On the edge of a freezer door, a cam and lever pull the door shut. This plate carries them. 1,500 a year.

Datum: the cam's axis; x to the rear, y up.
- Cam pivot: 16 mm, welded in at (0, 0). Stop pin: 10 mm, pressed in 65 mm out, 28° below the x axis. Spring plunger: M12 at (0, 40).
- M8 screws into the door: x −20 and 10, y 104 and 209.
- Cover screws, 4 mm countersunk from behind: (125, 100), (125, 235), (75, 235).
- The cover leaves x −61 to 140, y −63 to 251.
- A keeper on the cabinet fills x 76 to 127, y −58 to −2 as the door shuts, at the plate's own level.
- Between the plate's seat and the cam are 7 mm, of which a bush flange needs 1 mm.

Loads: 1,300 N along x at the pivot; 100 N at the lever, 243 mm out, against the stop. Indoors.

Seven millimetres less the bush flange leaves 6 mm, and the plate uses all of it, because pivot, stop pin and plunger are held only by its thickness. S355 welds well to the pivot; zinc plating follows. The outline is laser-cut, and the holes that hold parts are then drilled and reamed or tapped.

The plate is 197 × 313 mm, which fills the cover to within a few millimetres and so backs its walls against a knock. The lower rear corner is cut away from x = 72 and below y = 2, so the keeper passes with 4 mm to spare in front and above. Nearly 10 mm of metal stays between that cut and the stop pin.

The screws sit well above the pivot, so they also resist turning: 1,300 × 156.5/(4 × 54.6) ≈ 930 N each, and about 1,250 N with the direct share. M8 screws carry that easily. The stop pin sees 100 × 243/65 ≈ 370 N.

CAD program (build123d, mm):

```python
"""Latch plate."""

from build123d import *

BOLT_PITCH = 30
DOOR_FRONT = -116
PIVOT = (-55, 30)
KEEPER_Y = 35
STOP_R, STOP_AT, STOP_D, DETENT_R = 65, -28, 10, 40
PIVOT_D = 16
PLATE_T = 6
LATCH_BOLTS = (104, 209)
KEEPER_H = 56
BOX_H = 320
BOX_Z = 124
COVER_END = 88
MOULD_T = 2.5
COVER_SCREWS = [(125, 100), (125, 235), (75, 235)]
BOTH = (-1, 1)
CUT = Mode.SUBTRACT


def polar(r, degrees):
    return Vector(r, 0).rotate(Axis.Z, degrees)


def block(x0, x1, y0, y1, z0, z1, mode=Mode.ADD):
    with Locations(((x0 + x1) / 2, (y0 + y1) / 2, (z0 + z1) / 2)):
        Box(abs(x1 - x0), abs(y1 - y0), abs(z1 - z0), mode=mode)


def rod(d, z0, z1, places=((0, 0),), mode=Mode.ADD):
    with Locations(*places), Locations((0, 0, (z0 + z1) / 2)):
        Cylinder(d / 2, abs(z1 - z0), mode=mode)


PAIR = [(s * BOLT_PITCH / 2, 0) for s in BOTH]
LATCH_Y = -60
LATCH_HOLES = [(LATCH_Y - PIVOT[0] + dy, z) for z in LATCH_BOLTS for dy, _ in PAIR]
INSET = MOULD_T + 1  # the plate's edge backs the cover's walls against a knock
PLATE_BOX = (DOOR_FRONT + INSET - PIVOT[0], COVER_END - INSET - PIVOT[0], BOX_Z - BOX_H / 2 + INSET - PIVOT[1], BOX_Z + BOX_H / 2 - INSET - PIVOT[1])

with BuildPart() as plate:
    block(*PLATE_BOX, 0, PLATE_T)
    block(KEEPER_Y - PIVOT[0] - 18, PLATE_BOX[1], PLATE_BOX[2], KEEPER_H / 2 + 4 - PIVOT[1], 0, PLATE_T, CUT)  # the keeper passes here
    fillet(plate.edges().filter_by(Axis.Z), 5)
    for d, places in ((PIVOT_D, [(0, 0)]), (STOP_D - 0.03, [polar(STOP_R, STOP_AT)]), (12, [(0, DETENT_R)]), (9, LATCH_HOLES)):
        rod(d, 0, PLATE_T, places, CUT)
    with Locations(*[(*p, PLATE_T) for p in COVER_SCREWS]):
        CounterSinkHole(2.25, 4.2, counter_sink_angle=90)

result = plate.part
```
